A hand-held roughness tester, built 1,500 times a year, carries its lithium pouch cell (40 x 30 x 8 mm, 19 g) upright against one side of the base, and this part must hold the cell there and screen it from a carriage that runs 0.5 mm behind the mounting face. Measured from the middle of that face's lower edge, where a flange juts out, two M2.5 threads 5.5 mm deep lie 24 mm to either side and 4.5 mm up; the base backs the part up to 9 mm, and two walls of the drive frame lie flush with it from there to 26.5 mm. The cell has 0.5 mm foam on its back and four edges, stands on the flange and must be free to swell outwards; the shell's wall is 9.9 mm from the mounting face, its posts leave 55 mm between them, and a circuit board hangs 34 mm above the flange.

The cell weighs only 19 g, so the holder can be thin; what matters is a smooth wall between a soft pouch and a moving carriage. I use 0.6 mm aluminium 5052-H32, laser-cut and bent, which needs no tool of its own at 1,500 a year. Sheet, foam and cell add up to 0.6 + 0.5 + 8 = 9.1 mm, which leaves 0.8 mm before the shell for swelling.

Three tabs, 16 mm wide, hold the sides and top, and the flange holds the bottom. The side tabs are 41 mm apart inside, which is the cell and two foam pads. All three stop 1.1 mm short of the cell's outer face, so that side stays open. The back plate ends 0.8 mm before each bend, so the tabs fold without tearing its edge.

Two ears, 54 mm across, carry the 2.9 mm screw holes. They put the screw heads beside the cell, where they cannot press into the pouch.

The model, in FreeCAD:

```python
"""Cell holder. It screens the cell from the drive; its three tabs and the base hold the cell by foam pads, and the shell's wall leaves it room to swell.

It is drawn lying on its back: the origin is the middle of the mounting face's lower edge, y runs up from the flange and z out towards the shell.
"""

import math

import FreeCAD as App
import Part
from FreeCAD import Vector

HOLDER, HOLDER_T, HOLDER_TAB, HOLDER_EARS = (42.2, 31.6, 8), 0.6, 16, (54, 8)
HOLDER_SCREWS = [(x, 4.5) for x in (-24, 24)]
HOLDER_TABS = [
    App.Placement(Vector(x, y, 0), App.Rotation(Vector(0, 0, 1), 90 * k))
    for k, (x, y) in enumerate(((HOLDER[0] / 2, 19), (0, HOLDER[1]), (-HOLDER[0] / 2, 19)))
]


def bent(t, r, foot, height, width):
    """An angle of strip: its foot runs to -x on z = 0, the back of its upright lies on x = 0."""
    y = -width / 2
    c = r + t  # the bend's outer radius; its axis is at x = -c, z = c
    k = math.sqrt(0.5)

    def line(x1, z1, x2, z2):
        return Part.LineSegment(Vector(x1, y, z1), Vector(x2, y, z2)).toShape()

    outer = Part.Arc(Vector(-c, y, 0), Vector(-c + c * k, y, c - c * k), Vector(0, y, c)).toShape()
    inner = Part.Arc(Vector(-t, y, c), Vector(-c + r * k, y, c - r * k), Vector(-c, y, t)).toShape()
    side = Part.Wire([
        line(-foot, 0, -c, 0),
        outer,
        line(0, c, 0, height),
        line(0, height, -t, height),
        line(-t, height, -t, c),
        inner,
        line(-c, t, -foot, t),
        line(-foot, t, -foot, 0),
    ])
    return Part.Face(side).extrude(Vector(0, width, 0))


def rounded_plate(length, width, t, r):
    """A plate centred on x, with its near side on y = 0.5 and rounded corners."""
    plate = Part.makeBox(length, width, t, Vector(-length / 2, 0.5, 0))
    return plate.makeFillet(r, [e for e in plate.Edges if e.BoundBox.ZLength > t / 2])


def holder_back():
    back = rounded_plate(HOLDER[0] - 4, HOLDER[1] - 2.5, HOLDER_T, 1)
    back = back.fuse(rounded_plate(*HOLDER_EARS, HOLDER_T, 1)).removeSplitter()
    for x, y in HOLDER_SCREWS:
        back = back.cut(Part.makeCylinder(1.45, HOLDER_T + 2, Vector(x, y, -1)))
    return back


tab = bent(HOLDER_T, HOLDER_T, 4, HOLDER[2], HOLDER_TAB)
holder = holder_back().multiFuse([tab.transformed(p.toMatrix()) for p in HOLDER_TABS]).removeSplitter()

result = holder
Part.show(result)
```
